Bubbles purged from a photoresist pump's metering chamber return to the bottle's line through this tube. Datum is the middle of that line's tee: x across, y up the wall, z away from it, in mm.

It starts on a fitting that points up y, its tip at x −0.5, y −35.5, z −20. The nose is 6.3 across and 8.5 long, with a 45° cone down to 3.95. A nut with a 6.5 throat clamps a flared end on it.

It ends in the tee's compression port, which faces −x, tilted 30° toward +z. The port takes a plain 6.35 end, which stands 10 from the datum; its nut reaches to 25.5.

The coater's vent tube, 6.35 across, rises parallel to y at x −38.5, z −20, and must stay clear.

Resist in PGMEA, 172 kPa, 18 to 30 °C, no metal in contact; 1,500 a year.

The nose's tip and the tee's middle are only √(0.5² + 35.5² + 20²) = 41 mm apart, but the two ports don't face each other. A short tube would need sharp bends, so this one takes a longer way round with every bend at a radius of 27. That strains the outer surface by 3.2/27 = 12%.

There are three bends, of about 43°, 90° and 180°, each in its own plane. The last one passes round the coater's vent tube, with about 8 mm between them.

The half turn ends 27 from the tee's middle, 1.5 outside the nut. The 17 mm from there to the tube's end are straight, so that the tube enters the port squarely.

The material is PFA, 6.35 x 3.95, which stands PGMEA and can be shaped warm. The end at the fitting is flared to 6.22 inside, 0.08 tight on the nose. The other stays plain, because the tee's nut grips the tube itself.

CAD program (build123d, mm):

```python
"""Purge tube."""

from build123d import *

X = Vector(1, 0, 0)
Y = Vector(0, 1, 0)
PORT_PITCH = 19
LOW_Z, HIGH_Z = 86.5, 106.5
VENT_X, FILTER_X, PURGE_X, OUTLET_X = LOW_XS = [-24 + k * PORT_PITCH for k in range(4)]
FEED_X, INLET_X = HIGH_XS = [-8, 14.5]
LOW_BOSS = 113.5
HIGH_BOSS = 107.5
FLARE_THREAD = 9.5
NOSE_D = 6.3
NOSE_L = 8.5
LONG_BODY = 7
SHORT_BODY = 3
CORE_DRAFT = 0.01
LONG_TIP, SHORT_TIP = (shoulder + FLARE_THREAD + NOSE_L for shoulder in (LOW_BOSS + LONG_BODY, HIGH_BOSS + SHORT_BODY))
TUBE_D, TUBE_BORE, FLARE_L, FLARE_WALL, FLARE_APEX, FLARE_TIGHT = 6.35, 3.95, 1, 0.8, 3.4, 0.08
TEE_Y = 174
TEE_TILT = 30
TEE_STOP = 10
SWEEP_R, SWEEP_LEAN, SWEEP_REACH = 27, 20, (27, 37, 19)  # the purge tube's wide arc leans up, toward +y; it reaches out from the tee, back, and from the fitting
TEE_RUN = X.rotate(Axis.Y, TEE_TILT)
TEE_WAYS = [-Y, -TEE_RUN, TEE_RUN]  # to the inlet, from the purge valve, from the bottle


def outline(*corners):
    """A face through corners (u, v) or (u, v, radius)."""
    with BuildSketch(mode=Mode.PRIVATE) as face:
        Polygon(*[c[:2] for c in corners], align=None)
        for u, v, r in (c for c in corners if len(c) == 3):
            fillet(face.vertices().sort_by_distance((u, v))[0], r)
    return face.face() if face.face().normal_at().Z > 0 else -face.face()


def turned(*corners, place=Location(), mode=Mode.ADD):
    """A profile of (radius, z), revolved."""
    revolve(place * (Plane.XZ * outline(*corners)), Axis(place), mode=mode)


def nose(tip, length=NOSE_L, tight=0):
    """The side and the 45 degree cone of the nose that a flared 1/4 inch PFA tube is pushed over, up to its tip."""
    r, bore = (NOSE_D - tight) / 2, TUBE_BORE / 2
    return [(r + CORE_DRAFT * (length + bore - r), tip - length), (r, tip + bore - r), (bore, tip)]


def flare(place):
    """A tube's flared end, which lies tight over a nose; place is where the plain tube begins."""
    r, outer, length = TUBE_D / 2, (NOSE_D - FLARE_TIGHT) / 2 + FLARE_WALL, NOSE_L - 1
    turned((TUBE_BORE / 2, FLARE_L), *nose(0, length, FLARE_TIGHT)[::-1], (outer, -length), (outer, FLARE_APEX - outer), (r, FLARE_APEX - r), (r, FLARE_L),
           place=place * Pos(0, 0, -FLARE_L))


def tube_section(plane):
    with BuildSketch(plane, mode=Mode.PRIVATE) as section:
        Circle(TUBE_D / 2)
        Circle(TUBE_BORE / 2, mode=Mode.SUBTRACT)
    return section.sketch


def purge_line():
    """It returns what is purged to the inlet line; the origin is the tee's middle."""
    tip, way, (out, back, rearward) = Vector(PURGE_X - INLET_X, LONG_TIP - TEE_Y, LOW_Z - HIGH_Z), TEE_WAYS[1], SWEEP_REACH
    under = way * out + way.cross(Y).rotate(Axis((0, 0, 0), way), -SWEEP_LEAN) * 2 * SWEEP_R
    with BuildLine() as line:
        FilletPolyline(tip + Y * FLARE_L, tip + Y * rearward, under - way * back, under, radius=SWEEP_R)
        TangentArc(under, way * out, tangent=way)
        Line(way * out, way * TEE_STOP)
    return line.wire()


line = purge_line()
flares = 1

with BuildPart() as tube:
    ends = [Plane(line @ 0, z_dir=line % 0), Plane(line @ 1, z_dir=-(line % 1))]
    sweep(tube_section(ends[0]), line)
    for plane in ends[:flares]:
        flare(plane.location)

result = tube.part
```
